This is the front half of the cover over a warehouse robot's round base; 1,000 are needed a year. Sizes are from the post's axis and the shell's lower rim, front toward -y. It meets a matching rear half at y = 0, round a 115 mm post, and follows a skirt whose outline is a 438 mm circle with flats 396 mm apart, blended at 59 mm radius. Two M4 pillars end at z = 181, at x = ±78.5, y = -13.5. A laser scanner at y = -166, its window's middle at z = 87, must see 180 degrees ahead. Two 16 mm panel fittings sit on top at x = ±15.5, y = -99, on a plate 69 x 35 x 1 mm. The shell gets leant on, in a dusty hall, and must come off with the post standing.

A thousand a year pays for a mould, so I choose ABS with a 3 mm wall and 1.5 degrees of draft. A 46 mm shoulder carries the side into the top.

The scanner's slot is drawn by a slide that leaves forward. It is 16 mm high at the back and widens outward by 0.6 degrees above and below, so the slide releases. It starts at y = -126, behind the scanner, which opens about 205 degrees. Flat walls close its two ends.

At the joint the inside is cut back, leaving a 1.4 mm lip to cover the rear half's tongue. The half-round cutout clears the post by 1 mm. Screw heads sit in wells 3 mm deep, with bosses below that land on the pillars at z = 181. The fittings get a recess 4 mm deep with a full 3 mm floor.

The part in CadQuery (millimetres):

```python
"""Front shell."""

import math

import cadquery as cq

BASE_R, BASE_FLAT, BASE_CORNER = 220, 199, 60  # plan at the shells' rim
RIM_Z, TOP_Z, SHOULDER = 35, 222, 46
WALL, SHELL_DRAFT, DRAFT = 3, 1.5, 1
SEAM, LAP = 0.8, 4
SLOT_Z, SLOT_H, SLOT_Y, SLOT_RIB_X = 111, 17, -126, 142
SHELL_SCREW = (78.5, 13.5)
SHELL_WELL_D, SHELL_WELL_DEEP = 8.6, 3
SOCKET_RECESS, SOCKET_Y, SOCKET_PITCH = (70, 36, 4), -99, 31
HATCH, HATCH_Y = (54, 30, 1), 119
DOCK_WINDOW = (66, 28)
DOCK_Z = 84
PANEL_HOLE = 16.2
POST_D = 115
UP = (True, True, False)


def base_plan(inset):
    return (
        cq.Sketch()
        .circle(BASE_R - inset)
        .rect(2 * (BASE_FLAT - inset), 2 * BASE_R + 2, mode="i")
        .vertices()
        .fillet(BASE_CORNER - inset)
    )


def rounded_rect(width, height, radius):
    return cq.Sketch().rect(width, height).vertices().fillet(radius)


def dome(inset):
    """The base's skin, or a surface so far inside it. The rim is z = 0."""
    return (
        cq.Workplane("XY")
        .placeSketch(base_plan(inset))
        .extrude(TOP_Z - RIM_Z - inset, taper=SHELL_DRAFT)
        .faces(">Z")
        .edges()
        .fillet(SHOULDER - inset)
    )


def shell_recesses(side):
    """What the mould's cavity sinks into the top of the front (-1) or rear (1) shell."""
    height = TOP_Z - RIM_Z
    top = cq.Workplane("XY", origin=(0, 0, height))
    wells = [(s * SHELL_SCREW[0], side * SHELL_SCREW[1]) for s in (-1, 1)]
    size, y = (SOCKET_RECESS, SOCKET_Y) if side < 0 else (HATCH, HATCH_Y)
    cuts = top.pushPoints(wells).circle(SHELL_WELL_D / 2).extrude(-SHELL_WELL_DEEP, taper=DRAFT)
    cuts = cuts.union(top.pushPoints(wells).circle(4.5 / 2).extrude(-SHELL_WELL_DEEP - WALL))
    cuts = cuts.union(
        cq.Workplane("XY", origin=(0, y, height))
        .placeSketch(rounded_rect(size[0], size[1], 1.5))
        .extrude(-size[2], taper=DRAFT)
    )
    if side < 0:
        cuts = cuts.union(
            top.pushPoints([(-SOCKET_PITCH / 2, y), (SOCKET_PITCH / 2, y)])
            .circle(PANEL_HOLE / 2)
            .extrude(-size[2] - WALL)
        )
    return cuts


def shell_opening(side):
    """The scanner slot or the dock window, as the mould's slide draws it."""
    if side < 0:
        return (
            cq.Workplane("XZ", origin=(0, SLOT_Y, SLOT_Z + SLOT_H / 2 - RIM_Z))
            .rect(2 * BASE_FLAT + 10, SLOT_H - 1)
            .extrude(160, taper=-0.6)
        )
    return (
        cq.Workplane("XZ", origin=(0, BASE_R - 15, DOCK_Z - RIM_Z))
        .placeSketch(rounded_rect(*DOCK_WINDOW, 5))
        .extrude(-80, taper=-DRAFT)
    )


def shell_bosses(side):
    """What stands inside a shell: screw bosses, the floor of its recess and the slot's end walls."""
    height = TOP_Z - RIM_Z
    inner = (
        cq.Workplane("XY", origin=(0, 0, height - SHELL_WELL_DEEP - WALL))
        .pushPoints([(s * SHELL_SCREW[0], side * SHELL_SCREW[1]) for s in (-1, 1)])
        .circle(SHELL_WELL_D / 2 + 2.2)
        .extrude(SHELL_WELL_DEEP + 1, taper=-DRAFT)
    )
    size, y = (SOCKET_RECESS, SOCKET_Y) if side < 0 else (HATCH, HATCH_Y)
    inner = inner.union(
        cq.Workplane("XY", origin=(0, y, height - size[2] - WALL))
        .placeSketch(rounded_rect(size[0] + 5, size[1] + 5, 4))
        .extrude(size[2] + 1, taper=-DRAFT)
    )
    if side < 0:
        # the end walls are 50 x 1.3 at the slot and widen towards the top
        spread = 2 * (TOP_Z - SLOT_Z) * math.tan(math.radians(0.5))
        inner = inner.union(
            cq.Workplane("XY", origin=(0, 0, height))
            .pushPoints([(s * (SLOT_RIB_X + 25), SLOT_Y + 0.8) for s in (-1, 1)])
            .rect(50 + spread, 1.3 + spread)
            .extrude(SLOT_Z - TOP_Z, taper=0.5)
        ).intersect(dome(WALL / 2))
    return inner


def shell_lap(side):
    """The rear shell's tongue, or the rebate for it in the front shell."""
    band = (
        cq.Workplane("XY")
        .box(3 * BASE_R, 2 * LAP + 1, TOP_Z, centered=(True, False, False))
        .translate((0, -LAP + min(side, 0) * 0.5, -1))
    )
    return dome(WALL / 2 + 0.1 * side).intersect(band)


side = -1

half = (
    cq.Workplane("XY")
    .box(3 * BASE_R, 2 * BASE_R, TOP_Z, centered=UP)
    .translate((0, side * (BASE_R + SEAM / 2), -1))
)
part = dome(0).intersect(half)
part = part.union(shell_lap(side)) if side > 0 else part.cut(shell_lap(side))
part = (
    part.cut(dome(WALL))
    .cut(cq.Workplane("XY").circle(POST_D / 2 + 1).extrude(TOP_Z))
    .union(shell_bosses(side))
    .cut(shell_recesses(side))
    .cut(shell_opening(side))
)

result = part
```
